Suction leaves a milling fixture through this straight, level pipe, onto which the machine's hose of 32 mm bore is pushed. Measured from the centre of the 304 stainless elbow that it is welded to, the pipe runs left past the edge of the fixture's base at 80 mm; the elbow has a 25 mm bore and ends in a seam that slopes up and away at 45 degrees above the axis and drops straight down below it, with a 7 mm radius between. Screw heads leave 17 mm free above the axis and 23 mm below, the pressure inside is 60 kPa under ambient, coolant wets the outside, and the shop builds 20 fixtures a year.

The hose fixes the outside at 32 mm, which passes the upper screw heads with 1 mm to spare. I saw the pipe from 304 tube, the same steel as the elbow, so the weld needs no special filler and does not rust.

A 3 mm wall leaves a 26 mm bore, slightly wider than the elbow's 25 mm, so the pipe does not throttle the flow. It is also thick enough to weld without burning through.

The outer end lies 120 mm from the elbow's centre. That puts 40 mm outside the base for the hose and its clamp.

The inner end is milled to the elbow's seam, half from each side. Its 7 mm radius matches the elbow's inside corner, and the two shapes then meet closely for one weld all round.

CAD program (OpenSCAD, mm):

```openscad
// Vacuum pipe.

$fn = 96;

PIPE_D = 32;
PIPE_L = 120;
PIPE_WALL = 3;
MITRE_R = 7;
MITRE = [[-PIPE_D, PIPE_D], [0, 0], [0, -PIPE_D]];  // the seam, as x and z from the bend's centre
eps = 0.01;

// All that lies on the pipe's side of the seam.
module pipe_side() {
    rotate([90, 0, 0])
        linear_extrude(2 * PIPE_D, center = true)
            offset(r = MITRE_R) offset(delta = -MITRE_R)
                polygon(concat(MITRE, [[-2 * PIPE_L, -PIPE_D], [-2 * PIPE_L, PIPE_D]]));
}

module pipe() {
    intersection() {
        translate([1, 0, 0])
            rotate([0, -90, 0])
                difference() {
                    cylinder(d = PIPE_D, h = PIPE_L + 1);
                    translate([0, 0, -eps])
                        cylinder(r = PIPE_D / 2 - PIPE_WALL, h = PIPE_L + 1 + 2 * eps);
                }
        pipe_side();
    }
}

pipe();
```
